Please design the stopper for a freezer's probe port. The port is a smooth 25 mm bore through the back wall, with one stopper in the chamber end and one in the room end. At each end the bore starts with a 0.8 mm steel sheet and goes on as a plastic tube, 102 mm long, in line with it.

The stopper must keep moist room air out, since it would freeze in the port. It is pushed in and pulled out by hand, without tools, and must not slip through. When a user fits a probe, its cable has to pass through the stopper, so a hole for it must be easy to cut with a knife.

Air cooling in the chamber can pull 1 kPa below the room. The inner stopper sits at −86 °C and is wiped with 70% ethanol; the outer one sees up to 32 °C. At two per freezer we need 4,000 a year.

Sealing a smooth bore by hand force calls for soft ribs on a wall that can give. I chose silicone, compression moulded, because it stays elastic in far deeper cold than common rubbers. The grade still has to be proved at −86 °C.

Two ribs, 26.4 mm across, are squeezed by 0.7 mm a side in the 25 mm bore. They stand 5 and 11 mm beyond the head, so both seal in the plastic tube, past the edge of the steel sheet. The skirt behind them is hollow, with a cavity 19 to 20 mm wide, and bends inward as the ribs go in. A solid plug would have to be crushed instead.

The head is 32 mm across and overlaps the hole by 3.5 mm all round. That easily stops the outer one from being drawn in, as suction pulls with only 0.001 × 491 mm² = 0.5 N. The head is closed and 3 mm thick, so a cable hole needs one short cut. The cavity widens toward its mouth, to release the core.

CAD program (OpenSCAD, mm):

```openscad
// Bung.

$fn = 96;

flange_r = 16;
flange_h = 3;
body_r = 12.55;
rib_r = 13.2;
rib_z = [8, 14];
height = 18;

profile = [
    [0, 0],
    [flange_r, 0],
    [flange_r, flange_h],
    [body_r, flange_h],
    for (z = rib_z, p = [[body_r, -2], [rib_r, 0], [body_r, 2]])
        [p[0], z + p[1]],
    [12, height],
    [10, height],
    [9.5, flange_h],
    [0, flange_h]
];

rotate_extrude()
    polygon(profile);
```
